This is the middle leg of a three-phase transformer core. It carries a peak flux of 0.0289 Wb at 50 Hz; keep it under 1.75 T. Zero is its centre.

The coil's paper tube leaves a round space of 81 mm radius, but flat shields limit the leg to 74 in front. Above and below lie yokes, up to 150 high, with centre lines at ±305. Each has a 45° V-notch that points to its centre line, and will match your cross-section. A clamp stud crosses each yoke at that centre and needs a passage 17 square. The flux should turn the corner with little loss. It stands in oil at up to 100 °C. 1,200 a year.

Loss decides the material: grain-oriented sheet, 0.3 thick, with the grain along the leg. It is slit, sheared to 45° points and stacked, so no sheet carries flux across its grain for long at the joints.

A round coil wants a round core. Five packets, from 150 wide in the middle to 60 outside, step the section up to 148 thick, and every corner stays within 80 mm of the axis. Gross area is 181 cm², about 174 of it steel, so the flux density is 0.0289/0.0174 = 1.66 T.

The straight edges of the widest sheets end at ±230, level with the yokes' inner edges. From there the points run into the V-notches. They are clipped flat, 17 wide, at ±296.5, which leaves the stud its square passage. The overall length is 593.

The part in CadQuery (millimetres):

```python
"""Middle limb. Its points are clipped, to pass the middle studs."""

import cadquery as cq

PACKETS = ((150, 55), (135, 85), (115, 111), (90, 132), (60, 148))  # sheet width, stack over both sides
WINDOW_H = 460
YOKE_HOLE_W = 17
YOKE_H = PACKETS[0][0]
YOKE_PITCH = WINDOW_H + YOKE_H
SIDES = (-1, 1)


def stacked(sheet):
    """Packets of mitred sheets, stepped to fill the round coil; sheet gives the outline for half a width."""
    part = cq.Workplane("XZ")
    for width, stack in PACKETS:
        part = part.polyline(sheet(width / 2)).close().extrude(stack / 2, both=True)
    return part


z, clip = YOKE_PITCH / 2, YOKE_HOLE_W / 2

result = stacked(lambda h: [(side * u, side * v) for side in SIDES for u, v in ((clip, clip - z), (h, h - z), (h, z - h), (clip, z - clip))])
```
